This part closes the side of a truck's drive gearbox, where the crown wheel is put in. 120 a year.

All distances run outward along the wheel shaft from the tyre's middle plane.

- The case's machined face is at 132, with an outside diameter of 170. Its bore is 136, 11 deep, with a lead-in.
- Six M8 threads lie evenly on a 154 mm circle, two of them level with the shaft.
- Inside, the crown wheel's rim ends at 111 and its 60 mm hub at 114. A 56 mm washer follows to 126, then an M12 bolt head to 133.5. All of these turn.
- Outside there is free space to 190.

The case holds an oil bath that stands 180 mm above the shaft, and must be drained here. The chamber's lowest point is 66 mm below the shaft. No bearing sits in this part. It must stay tight through years of wheel knocks, and come off for gear inspection.

The bolt's head stands 1.5 mm proud of the case face, so a flat lid would foul it. I make the cover round and hollow: a 66 mm pocket ends at 138, which clears the head by 4.5 mm and the washer by 5 mm radially.

Everything but the holes is round, so I turn it from continuously cast iron bar. That saves a pattern at 120 a year.

The flange is 10 mm thick and matches the case's 170 mm. A spigot 10 mm long centres it in the 136 bore. An O-ring of 3 mm cord lies in a groove whose floor is 2.4 mm below that bore, so it is squeezed by 20% whatever the screws do.

An M10 drain hole passes through 54 mm below the shaft. Its lower edge is 7 mm above the chamber's bottom, so a little oil stays behind.

The cover's edge is flush with the case, and the spigot and the O-ring hold it, so a plain flange would leave nothing to press it off by for inspection. I therefore put two M8 threads right through the flange, opposite each other on the 154 mm circle and midway between screw holes. Two of the cover's own M8 x 25 screws, turned into them, bear on the case's face and push the cover up to 15 mm off it, which frees the 10 mm spigot. The threads lie outside the O-ring, so no oil reaches them.

The model, in build123d:

```python
"""Case cover."""

import math
from build123d import *

CASE_FACE = 132
CASE_R = 85
CASE_ROOM_R = 66
CASE_BOLT_R = 77
CASE_PILOT = 10
CASE_PILOT_R = CASE_ROOM_R + 2
CROWN_HUB_R = 30
O_RING_DEEP = 2.4
O_RING_WIDE = 4
OIL_DRAIN = (0, -54)
CLEARANCE = {3: 3.4, 4: 4.5, 5: 5.5, 6: 6.6, 8: 9, 10: 11, 12: 13.5, 16: 17.5}


def outline(*corners, bevel=False, on=Plane.XY):
    """A closed outline. A corner's third number rounds it, or with bevel chamfers it."""
    points = [c[:2] for c in corners]
    if sum(a[0] * b[1] - a[1] * b[0] for a, b in zip(points, points[1:] + points[:1])) < 0:
        points.reverse()
    with BuildSketch(on) as shape:
        Polygon(*points, align=None)
        for x, y, size in (c for c in corners if len(c) > 2):
            (chamfer if bevel else fillet)(shape.vertices().sort_by_distance((x, y, 0))[0], size)
    return shape.sketch


def turned(*corners):
    """Half a section through a round piece: radius, height and chamfer."""
    return outline(*corners, bevel=True, on=Plane.XZ)


def ring_of(radius, count, start=0, centre=(0, 0)):
    angles = [math.radians(start + 360 * k / count) for k in range(count)]
    return [(centre[0] + radius * math.cos(a), centre[1] + radius * math.sin(a)) for a in angles]


def bores(diameter, places):
    """Plain holes right through. At a thread's own diameter they are tapped."""
    with Locations(*places):
        Hole(diameter / 2)


def clear(size, places):
    bores(CLEARANCE[size], places)


COVER_FLANGE, COVER_END, O_RING_AT = CASE_FACE + 10, 150, CASE_FACE - CASE_PILOT / 2

start, room = CASE_FACE - CASE_PILOT, CROWN_HUB_R + 3
pilot, floor, near, far = CASE_PILOT_R - 0.03, CASE_PILOT_R - O_RING_DEEP, O_RING_AT - O_RING_WIDE / 2, O_RING_AT + O_RING_WIDE / 2
with BuildPart() as cover:
    revolve(turned((room, start, 0.5), (pilot, start, 1), (pilot, near), (floor, near), (floor, far), (pilot, far), (pilot, CASE_FACE), (CASE_R, CASE_FACE), (CASE_R, COVER_FLANGE, 1), (42, COVER_FLANGE),
                   (38, COVER_END), (0, COVER_END), (0, COVER_END - 12), (room, COVER_END - 12)), Axis.Z)
    bores(10, [OIL_DRAIN])
    clear(8, ring_of(CASE_BOLT_R, 6))
    bores(8, ring_of(CASE_BOLT_R, 2, 30))  # M8; two of the cover's screws press it off here

result = cover.part
```
